An underwater lamp has a domed acrylic lens, and we need the part that holds it on. Work from the lamp housing's front face, z = 0.

The housing is 58 mm across with four M2.5 tapped holes, 8.5 mm deep, at 26 mm radius and 90° apart. The lens has a flange 45 mm in diameter and 4 mm thick; above that it is 41 mm across, straight for 6.4 mm and then domed, 14 mm high. It rests on an O-ring of 2 mm section, which must be squeezed to 1.6 mm whatever torque the screws get. Inside the O-ring the housing has a raised land, 40 mm across and 1.45 mm high. The acrylic must not be pinched.

Another lamp shines past at 44.5 mm from the axis with a beam 24 mm wide, so stay inside 32 mm radius. Its head, 42 mm across, lies in a notch in the housing and ends level with the front face, with 0.5 mm of room behind it. The vehicle bumps along concrete, nose first, at up to 50 m depth. The lamp is changed at the waterside. 40 a year.

The squeeze must not depend on the screws, so the bezel seats metal to metal on the housing and its depth sets the lens. It is a stepped ring, turned in anodised aluminium.

A 45.4 mm bore runs 5.6 mm deep: 1.6 mm for the O-ring and 4 mm for the flange. Above it the bore narrows to 41.6 mm, and the ledge overlaps the flange by 1.7 mm all round. At the surface the lens is then held only between the O-ring's rubber and the ledge. At 50 m the water presses it back with about 700 N, and after 0.15 mm the housing's land carries it.

Outside it is 60 mm, which clears the other lamp's beam by 2.5 mm. Its back laps over that lamp's head, which can slide back 0.5 mm and so does not hold the ring off the housing. The ring is 12 mm long, so it also guards the lens's straight side, up to the foot of the dome, against knocks. The dome itself stands 14 mm ahead of the ring and is open to knocks from the front; at a flat wall the vehicle's skids touch first, 115 mm ahead of it. Four 2.9 mm holes have counterbores 4.8 mm wide and 3 mm deep, which sink the screw heads below the front face. A hex key takes it off without disturbing anything else.

The model, in build123d:

```python
"""Lamp bezel."""

import math
from dataclasses import dataclass
from build123d import *

CLEAR = {2: 2.4, 2.5: 2.9, 3: 3.4, 4: 4.5}  # ISO 273 clearance holes
CORD_ROOM = 1.6
LENS_FLANGE = 45
LENS_FLANGE_T = 4
LENS_D = 41
BEZEL_D, BEZEL_L = 60, 12
BEZEL_SCREW_R, BEZEL_SINK, BEZEL_SINK_D = 26, 3, 4.8


def polar(radius, angle):
    return radius * math.cos(math.radians(angle)), radius * math.sin(math.radians(angle))


@dataclass
class Turned:
    """A round piece: outside and inside as (diameter, z) with z rising, a third number being the radius of an arc to that point; grooves and inner recesses as (root diameter, z, width)."""

    outside: list
    inside: list = ()
    grooves: list = ()
    recesses: list = ()
    threads: list = ()

    def section(self):
        low, high = self.outside[0][1], self.outside[-1][1]
        points = [*self.outside, *reversed(self.inside or [(0, low), (0, high)]), self.outside[0]]
        with BuildSketch(Plane.XZ) as half:
            with BuildLine():
                for (d0, z0, *_), (d1, z1, *radius) in zip(points, points[1:]):
                    if radius:
                        RadiusArc((d0 / 2, z0), (d1 / 2, z1), -radius[0])
                    elif (d0, z0) != (d1, z1):
                        Line((d0 / 2, z0), (d1 / 2, z1))
            make_face()
            for cuts, side in ((self.grooves, Align.MIN), (self.recesses, Align.MAX)):
                for d, z, width in cuts:
                    with Locations((d / 2, z)):
                        Rectangle(2, width, align=(side, Align.MIN), mode=Mode.SUBTRACT)
        return half.sketch


def lower_end(d, z, size=0.5):
    """The chamfered end with which an outside starts; with a negative size, the mouth of a bore."""
    return [(d - 2 * size, z), (d, z + abs(size))]


def upper_end(d, z, size=0.5):
    return [(d, z - abs(size)), (d - 2 * size, z)]


LAMP_BEZEL = Turned(
    outside=[*lower_end(BEZEL_D, 0), *upper_end(BEZEL_D, BEZEL_L, 0.8)],
    inside=[*lower_end(LENS_FLANGE + 0.4, 0, -0.3), (LENS_FLANGE + 0.4, CORD_ROOM + LENS_FLANGE_T), (LENS_D + 0.6, CORD_ROOM + LENS_FLANGE_T), *upper_end(LENS_D + 0.6, BEZEL_L, -0.5)])
BEZEL_SCREWS = [polar(BEZEL_SCREW_R, a) for a in (45, 135, 225, 315)]

with BuildPart() as bezel:
    revolve(LAMP_BEZEL.section(), Axis.Z)
    with Locations(*[(x, y, BEZEL_L) for x, y in BEZEL_SCREWS]):
        CounterBoreHole(CLEAR[2.5] / 2, BEZEL_SINK_D / 2, BEZEL_SINK)

result = bezel.part
```
